If the air fails, a slit valve must stay where it is. Two spring-loaded pins in the cylinder block do the holding; this part gives them something to catch on the moving crosshead.

It hangs on the crosshead's 12 mm roller pin, in a 2.5 mm gap between roller hubs of 23 mm diameter, and runs back into a 12 mm round passage. All distances are behind the roller pin. With the valve shut, one lock pin stands at 137.5 and must stop the part moving back against 450 N. With it open, the other stands at 39.5 and must stop it moving forward against 210 N. Open, the passage is closed off at 136.5. Each lock pin is about 5 mm across where it catches and rubs on the part in between. Allow half a millimetre of backlash. 300 a year.

A flat strip does both jobs: its tail is one catch and a hole is the other. I laser-cut it from 2.5 mm 420 steel, which fills the gap between the hubs, and harden it because the lock pins rub along it.

The eye is 20 mm across with a 12.2 hole. The strip is 11.5 wide, a diagonal of 11.8 in the 12 mm passage. It ends at 134.5, which leaves about 0.5 to the pin at 137.5 and 2 mm to the closed end when open. The other catch is a 6 mm hole at 39.5, with the same backlash.

Shut, the strip is in compression. As a pin-ended strut of 134.5 mm it would buckle at about 1.6 kN, against 450 N. Beside the hole 13.75 mm² remains, so even 450 N gives only 33 MPa.

The model, in build123d:

```python
"""Lock bar."""

from build123d import *

LIFT, CLAMP = 56.5, 11  # straight travel, then cam travel
STROKE = LIFT + CLAMP
ROOT_R = 1
BONNET_T = 22
RAIL_END = 5
PIN_D = 12
SHOE_L = 24
PIVOT_X = -BONNET_T - RAIL_END - SHOE_L / 2
LEVER = 73  # pivot to cam roller
CAM_X = PIVOT_X - LEVER
BAR_T = 2.5
CYL_X = -310
LOCKS = {1: 91, -1: 60.5}  # the open lock takes closing air, the closed lock opening air
BAR_W = 11.5
BAR_EYE = 20
BAR_HOLE = 6
BAR_L = CAM_X - CYL_X - LOCKS[-1] - BAR_HOLE / 2
BAR_HOLE_X = CYL_X + LOCKS[1] + STROKE - CAM_X


def lock_bar_outline():
    with BuildSketch() as outline:
        Circle(BAR_EYE / 2)
        RectangleRounded(BAR_L, BAR_W, ROOT_R, align=(Align.MAX, Align.CENTER))
        Circle(PIN_D / 2 + 0.1, mode=Mode.SUBTRACT)
        with Locations((BAR_HOLE_X, 0)):
            Circle(BAR_HOLE / 2, mode=Mode.SUBTRACT)
    return outline.sketch


with BuildPart() as bar:
    extrude(lock_bar_outline(), BAR_T)

result = bar.part
```
